The sounding machine's column is a square tube with a bore of 92 mm, which is lowered over a stub on the stand. I need that stub. Heights are from the floor. It is welded into a cross member that reaches from 20 to 60 mm; leave room for a 4 mm fillet under it. A separate head, which fits the column's bore, is welded on top with its underside at 397 mm. A collar at 60 mm does the same at the foot. The openings in cross member and collar are 80.2 mm square, and the head has a spigot, 71.6 mm square, that reaches 5 mm down into the stub. At worst the column puts 700 N m of bending and 210 N m of twist into the stub; its weight rests on the cross member. It works outdoors. We build 200 a year, and the machine is already too heavy.

Bending at the foot decides the section, and twist asks for a closed one. I take square tube 80 x 80 x 4 in S235. Its section modulus is about 28,000 mm³, so 700 N m gives 25 MPa, and the twist adds 210,000 / (2 x 76² x 4) = 4.5 MPa of shear. A solid bar would weigh 19 kg against 3.5.

In the 92 mm bore the tube leaves 6 mm on each side, so only head and collar touch the column and only they need accurate faces. The tube itself stays as rolled, except that the bead which its seam leaves inside is ground off over the top 10 mm, as it would stop the spigot. As rolled it may measure up to 80.8 mm, which is 0.6 mm too much for an opening of 80.2 mm, and its bore varies too. So each batch of tube is measured first, and I ask the designers of cross member, collar and head to have them cut to it: the openings 0.2 mm larger than the largest tube, so 81 mm at most, with corners to match, and the spigot 0.4 mm smaller than the narrowest bore. For a tube of exactly 80 x 4 these are your 80.2 and 71.6 mm. The model shows the tube at this nominal size, without the bead.

It runs from 14 to 397 mm, which is 383 mm long. The lower end stands 6 mm out of the cross member, enough for the 4 mm fillet. Both ends are sawn square, as the upper one seats the head. There are no holes; it is painted with the stand.

The model, in build123d:

```python
"""Socket post; z = 0 is its lower end, 14 mm above the floor."""

from build123d import *

POST, POST_WALL, POST_R, POST_LOW = 80, 4, 8, 14  # it passes through both walls of the cross member
HEAD_H = 30
LOCK_Z = 412
POST_TOP = LOCK_Z - HEAD_H / 2


def hollow_section(plane, w, h, wall, r):
    with BuildSketch(plane) as s:
        RectangleRounded(w, h, r)
        RectangleRounded(w - 2 * wall, h - 2 * wall, r - wall, mode=Mode.SUBTRACT)
    return s.sketch


with BuildPart() as p:
    # Nominal size; the seam's bead is ground off inside over the top 10 mm, for the head's spigot
    extrude(hollow_section(Plane.XY, POST, POST, POST_WALL, POST_R), amount=POST_TOP - POST_LOW)

result = p.part
```
